An artificial right foot has steel springs on a nylon base plate. It needs a foot-shaped outside that fills a shoe and cushions the ground.

- Shoe: right, size 26 (260 mm inside).
- Datum: the floor point under the shin, x forward. The base plate runs from x = -49 to 140 mm, is up to 50 mm wide and lies from 8.6 to 11.6 mm above the floor. A 0.6 mm sock surrounds it.
- The plate must stay put in walking, yet come out for service without tools.
- The springs and sock pass up through an ankle opening; allow at least 90 x 60 mm there at 94 mm height.
- Load: 1,335 N on heel or forefoot. The toe bends upward at each step.
- Wet streets, sweat, -10 to 60 °C.
- 2,000 a year.

The shell must bend with the springs and stretch over them, so it is rubber, compression moulded round a last that forms the hollow. The walls are 2.2 mm, thin enough to follow the toe. The sole is 8 mm thick under heel and ball, which puts the sock and plate at their given height.

A bed in the sole follows the plate's outline with 0.6 mm all round for the sock. At heel and toe a 3 mm thick ledge reaches over the plate: it starts at x = -45 and 135 mm, so it covers 4 and 5 mm of the ends. The plate snaps under both ledges and can be worked out again by stretching the rubber.

Outside, the shell is about 253 mm long, which leaves room in the shoe. A shallow arch lifts the middle of the sole by up to 5 mm. The five toes are hollow too. Their nails are only about 1 mm deep, which leaves 2.2 mm of rubber over the hollows. Nails cut 1.8 mm deeper on the big toe and 0.7 to 1.4 mm deeper on the others would leave only about 0.5 mm over the big toe's hollow and 1 to 1.5 mm over the others, which can tear. The ankle opening is about 99 x 61 mm inside.

The model, in CadQuery:

```python
"""Foot shell."""

import math
import cadquery as cq

FOOT_LEVELS = [
    (0, [(-40, 0), (-33, -12), (-10, -17), (44, -24), (98, -32), (126, -19), (140, 8), (128, 26), (100, 22), (44, 4), (-10, 13), (-33, 12)]),
    (3, [(-50, 0), (-40, -19), (-10, -26), (44, -34), (100, -41), (136, -26), (154, 10), (139, 34), (102, 32), (44, 15), (-10, 23), (-40, 19)]),
    (11, [(-57, 0), (-45, -24), (-10, -32), (44, -40), (100, -46), (141, -30), (162, 12), (145, 40), (100, 40), (44, 25), (-10, 29), (-45, 24)]),
    (22, [(-60, 0), (-47, -25), (-10, -33), (42, -40), (95, -43), (138, -27), (159, 12), (143, 39), (96, 40), (42, 30), (-10, 31), (-47, 25)]),
    (33, [(-59, 0), (-46, -24), (-13, -32), (32, -37), (78, -36), (116, -20), (134, 11), (119, 33), (78, 35), (32, 31), (-13, 31), (-46, 24)]),
    (45, [(-56, 0), (-44, -22), (-16, -31), (22, -34), (62, -30), (94, -15), (110, 9), (97, 26), (62, 31), (22, 31), (-16, 30), (-44, 22)]),
    (60, [(-52, 0), (-42, -21), (-18, -33), (14, -33), (48, -27), (75, -13), (88, 6), (77, 22), (48, 30), (14, 33), (-18, 32), (-42, 21)]),
    (78, [(-49, 0), (-40, -21), (-18, -33), (8, -34), (35, -28), (57, -15), (68, 3), (59, 19), (35, 30), (8, 35), (-18, 33), (-40, 20)]),
    (94, [(-46, 0), (-37, -20), (-18, -31), (6, -33), (30, -28), (49, -16), (58, 1), (50, 17), (30, 29), (6, 33), (-18, 31), (-37, 20)])]
ARCH_X, ARCH_HALF, ARCH_H = 30, 74, 5
TOES = [(193, 28, 76, 27, 21, 23, 18, 0), (186, 3, 68, 17, 16, 22, 13, -2), (181, -11, 66, 16.5, 15, 20, 12, -3), (172, -25, 62, 16, 14.5, 17, 11, -4), (157, -38, 56, 15, 14, 14, 10, -3)]
TOE_ROWS = [(0, 0.5, 0.55, 1), (0.25, 0.85, 1, 0.9), (0.5, 0.97, 1.1, 0.6), (0.72, 1, 1.04, 0.3), (0.89, 0.97, 0.9, 0.1), (0.975, 0.72, 0.6, 0), (1, 0.3, 0.24, 0)]  # shares of the toe's sizes
TOE_HOLLOW = (0.3, 0.9, 0.84), (0.6, 1, 0.45), (0.88, 0.8, 0.08)
NAIL_FLOORS = 10, 7.6, 7, 6.6, 6.2  # height of each nail's floor over its toe's axis, which leaves a full wall over the hollow
SHELL_WALL = 2.2
SOLE_TOP = 8
SOCK_T = 0.6
BASE_T, BASE_Z, BASE_SEAT_H = 3.5, SOLE_TOP + SOCK_T, 0.5  # its thickness includes the seats that stand on its plate
BASE_TOP = BASE_Z + BASE_T
BASE_PLAN = [(-49, 11), (-38, 20), (-12, 20), (30, 14), (62, 15), (96, 25), (122, 24), (140, 12)]
POCKET_TOP, LEDGE_H, LEDGE, LEDGE_XS = BASE_TOP - BASE_SEAT_H + SOCK_T, 3, (9, 34), (-45, 135)  # the base plate snaps under a ledge at heel and toe


def eased(rows, count):
    """Rows at even steps, on curves that pass through the given ones and never overshoot them."""
    steps = [max(abs(v - u) for u, v in zip(a, b)) ** 0.75 for a, b in zip(rows, rows[1:])]
    rates = [[(v - u) / h for u, v in zip(a, b)] for a, b, h in zip(rows, rows[1:], steps)]
    slopes = [rates[0], *([2 * p * q / (p + q) if p * q > 0 else 0 for p, q in zip(a, b)] for a, b in zip(rates, rates[1:])), rates[-1]]
    out = []
    for i in range(count):
        s, k = i * sum(steps) / (count - 1), 0
        while k < len(steps) - 1 and s > steps[k]:
            s, k = s - steps[k], k + 1
        t, h = s / steps[k], steps[k]
        out.append([(1 + 2 * t) * (1 - t) ** 2 * a + t * (1 - t) ** 2 * h * p + t * t * (3 - 2 * t) * b + t * t * (t - 1) * h * q
                    for a, b, p, q in zip(rows[k], rows[k + 1], slopes[k], slopes[k + 1])])
    return out


def oval(z, back, front, half, mid, n_back, n_front, count=16):
    """A level section, widest at x = mid. n is how full it is: 2 an ellipse, 5 nearly square."""
    fine = []
    for k in range(241):
        c, s = math.cos(k * math.pi / 240), abs(math.sin(k * math.pi / 240)) * (k < 240)
        end, n = (front, n_front) if c > 0 else (back, n_back)
        r = (abs(c) ** n + s ** n) ** (-1 / n)
        fine.append((mid + (end - mid) * r * abs(c), half * r * s))
    run = [0]
    for a, b in zip(fine, fine[1:]):
        run.append(run[-1] + math.dist(a, b))
    side = []
    for k in range(1, count):
        s = run[-1] * k / count
        i = sum(r <= s for r in run) - 1
        side.append([a + (b - a) * (s - run[i]) / (run[i + 1] - run[i]) for a, b in zip(fine[i], fine[i + 1])])
    return [cq.Vector(x, y, z) for x, y in [fine[-1], *((x, -y) for x, y in side[::-1]), fine[0], *side]]


def loop(points):
    return cq.Edge.makeSpline(points, periodic=True, parameters=list(range(len(points) + 1)))


def sculpt(rings, inset=0.0, closed=(False, False)):
    """A loft through rings that rise along z, moved inward by inset. A closed end moves with the skin; an open one runs past it."""
    moved = []
    for i, ring in enumerate(rings):
        below, above, row = rings[max(i - 1, 0)], rings[min(i + 1, len(rings) - 1)], []
        for j, p in enumerate(ring):
            q = p - (ring[(j + 1) % len(ring)] - ring[j - 1]).cross(above[j] - below[j]).normalized() * inset
            if i in (0, len(rings) - 1):
                q = cq.Vector(q.x, q.y, p.z + (-1 if i else 1) * (inset if closed[i > 0] else -abs(inset) / 3))
            row.append(q)
        moved.append(row)
    return cq.Solid.makeLoft([cq.Wire.assembleEdges([loop(row)]) for row in moved])


def foot_rings(levels, count):
    rings = []
    for z, *plan in eased([(z, *(v for p in plan for v in p)) for z, plan in levels], count):
        edge = loop([cq.Vector(x, y, z) for x, y in zip(plan[::2], plan[1::2])])
        rings.append([edge.positionAt(k / 3, mode="parameter") for k in range(3 * len(plan) // 2)])
    return rings


def arch(lift):
    return (
        cq.Workplane("XZ")
        .moveTo(ARCH_X - ARCH_HALF, lift - ARCH_H)
        .threePointArc((ARCH_X, lift + ARCH_H), (ARCH_X + ARCH_HALF, lift - ARCH_H))
        .close()
        .extrude(70, both=True)
    )


def foot_skin(inset=0.0):
    return sculpt(foot_rings(FOOT_LEVELS, 20), inset, (True, False)).cut(arch(inset).val())


def toe_root(tip_x, tip_y, tip_z, length, splay):
    along = cq.Vector(math.cos(math.radians(splay)), math.sin(math.radians(splay)), 0)
    return cq.Plane(cq.Vector(tip_x, tip_y, tip_z) - along * length, cq.Vector(0, 0, 1), along).location


def toe(tip_x, tip_y, length, width, height, root_z, tip_z, splay, nail_floor):
    """One toe, lofted from its root in the forefoot to its tip, with its nail."""
    rows = [(length * s, -height * h / 2 + (root_z - tip_z) * rise, height * h / 2 + (root_z - tip_z) * rise, width * w / 2, (root_z - tip_z) * rise, 2.6, 2.3) for s, w, h, rise in TOE_ROWS]
    nail = cq.Solid.makeCone(width * 0.27, width * 0.6, 4).moved(cq.Location((nail_floor, 0, length - width * 0.5), (0, 1, 0), 76))
    return sculpt([oval(*row, 8) for row in eased(rows, 14)]).cut(nail).moved(toe_root(tip_x, tip_y, tip_z, length, splay))


def toe_hollow(tip_x, tip_y, length, width, height, root_z, tip_z, splay):
    rings = [
        cq.Wire.makeEllipse(
            height * size / 2 - SHELL_WALL,
            width * size / 2 - SHELL_WALL,
            cq.Vector((root_z - tip_z) * rise, 0, length * s),
            cq.Vector(0, 0, 1),
            cq.Vector(1, 0, 0),
        )
        for s, size, rise in TOE_HOLLOW
    ]
    return cq.Solid.makeLoft(rings).moved(toe_root(tip_x, tip_y, tip_z, length, splay))


def base_plan(z, grow):
    points = [*((x, -y) for x, y in BASE_PLAN), *BASE_PLAN[::-1]]
    plan = cq.Wire.makePolygon([cq.Vector(x, y, z) for x, y in points], close=True)
    plan = plan.fillet2D(6, plan.Vertices())
    return cq.Workplane("XY", origin=(0, 0, z)).newObject([plan]).toPending().offset2D(grow)


def foot_bodies():
    """The shell's outside and the room in it."""
    outside = cq.Workplane(obj=foot_skin())
    for sizes, nail_floor in zip(TOES, NAIL_FLOORS):
        outside = outside.union(toe(*sizes, nail_floor))
    room = cq.Workplane(obj=foot_skin(SHELL_WALL))
    for sizes in TOES:
        room = room.union(toe_hollow(*sizes))
    room = room.cut(base_plan(0, SOCK_T + SHELL_WALL).extrude(POCKET_TOP))  # bed of the base plate
    for x, side in zip(LEDGE_XS, (-1, 1)):
        ledge = cq.Workplane("XY", origin=(x + side * LEDGE[0] / 2, 0, 0)).box(*LEDGE, POCKET_TOP + LEDGE_H, centered=(True, True, False))
        room = room.cut(ledge)
    room = room.union(base_plan(SOLE_TOP, SOCK_T).extrude(POCKET_TOP - SOLE_TOP))
    return outside, room


outside, room = foot_bodies()
result = outside.cut(room)
```
